A small camera needs a friction pad and holder on each side, 4,000 a year in all, the same piece serving left and right. It goes sideways, from outboard, on to a fixed post whose waist is 4.6 mm across and 13 mm long. From the post's axis, the camera's flat side lies 1.8 mm inboard and a guard plate's inner face 1.2 mm outboard; the guard begins 4.2 mm behind the axis. An M2 screw crosses both, 12.3 mm behind the axis at mid-waist, and squeezes the piece. It must then hold the camera's angle against 0.004 N m, yet let the angle be reset by hand.

It must snap sideways on to the post, and grip under a screw. TPU does both: it stretches, and has high friction.

The sleeve is 7 mm high with 2 mm walls. Its 4.4 mm bore grips the 4.6 mm waist. A 3.6 mm mouth on the inboard side has to spread 1 mm to pass the post, helped by 0.4 mm chamfers.

An ear 3 mm thick fills the space between camera and guard, and runs 3 mm past the centre of the 2.2 mm screw hole. If the screw squeezes with 50 N, friction of 0.3 at a 2.5 mm radius gives 0.0375 N m, nine times the need. The squeeze is to be tested.

The inboard side is cut flush with the camera. The clip is symmetric about mid-height, so turned over it fits the other side.

The mould opens along the screw hole. The bore is an undercut behind the mouth, but the soft lips strip off the core.

CAD program (CadQuery, mm):

```python
"""Camera clip."""

import cadquery as cq

M2_CLEAR = 2.2
FRONT_POST = (12.8, -44)
CAMERA_BAY = 28  # between the side plates; the front standoffs leave room to tilt for mini cameras only
CAMERA_W = 22  # the standard width and height of mini FPV cameras
PIVOT_Y = -31.7
POST_WAIST_D = 4.6
CLIP_D, CLIP_H, CLIP_BORE = 8.4, 7, POST_WAIST_D - 0.2  # the sleeve grips the waist
CLIP_MOUTH, CLIP_LEAD = 3.6, 0.4  # it snaps on from the outside
EAR_T = (CAMERA_BAY - CAMERA_W) / 2  # the ear fills the gap between camera and side plate, and is the tilt's friction pad
EAR_X, EAR_HOLE_Y, EAR_END = CAMERA_W / 2 - FRONT_POST[0], PIVOT_Y - FRONT_POST[1], 3

ear = cq.Workplane("XY", origin=(EAR_X, 0, 0)).box(
    EAR_T, EAR_HOLE_Y + EAR_END, CLIP_H, centered=(False, False, True)
)
outside = cq.Workplane("XY", origin=(EAR_X - CLIP_D / 2, 0, 0)).box(CLIP_D, CLIP_D, 2 * CLIP_H)
bore = cq.Workplane("XY").circle(CLIP_BORE / 2).extrude(CLIP_H, both=True)
mouth = cq.Workplane("XY", origin=(-CLIP_D / 2, 0, 0)).box(CLIP_D, CLIP_MOUTH, 2 * CLIP_H)
pivot_hole = (
    cq.Workplane("YZ", origin=(0, EAR_HOLE_Y, 0))
    .circle(M2_CLEAR / 2)
    .extrude(CLIP_D, both=True)
)

clip = (
    cq.Workplane("XY")
    .circle(CLIP_D / 2)
    .extrude(CLIP_H / 2, both=True)
    .union(ear)
    .cut(outside)
    .cut(bore)
    .cut(mouth)
    .edges("|Z")
    .edges(
        cq.selectors.BoxSelector(
            (EAR_X - 0.1, -CLIP_MOUTH / 2 - 0.1, -CLIP_H),
            (EAR_X + 0.1, CLIP_MOUTH / 2 + 0.1, CLIP_H),
        )
    )
    .chamfer(CLIP_LEAD)
    .cut(pivot_hole)
)

result = clip
```
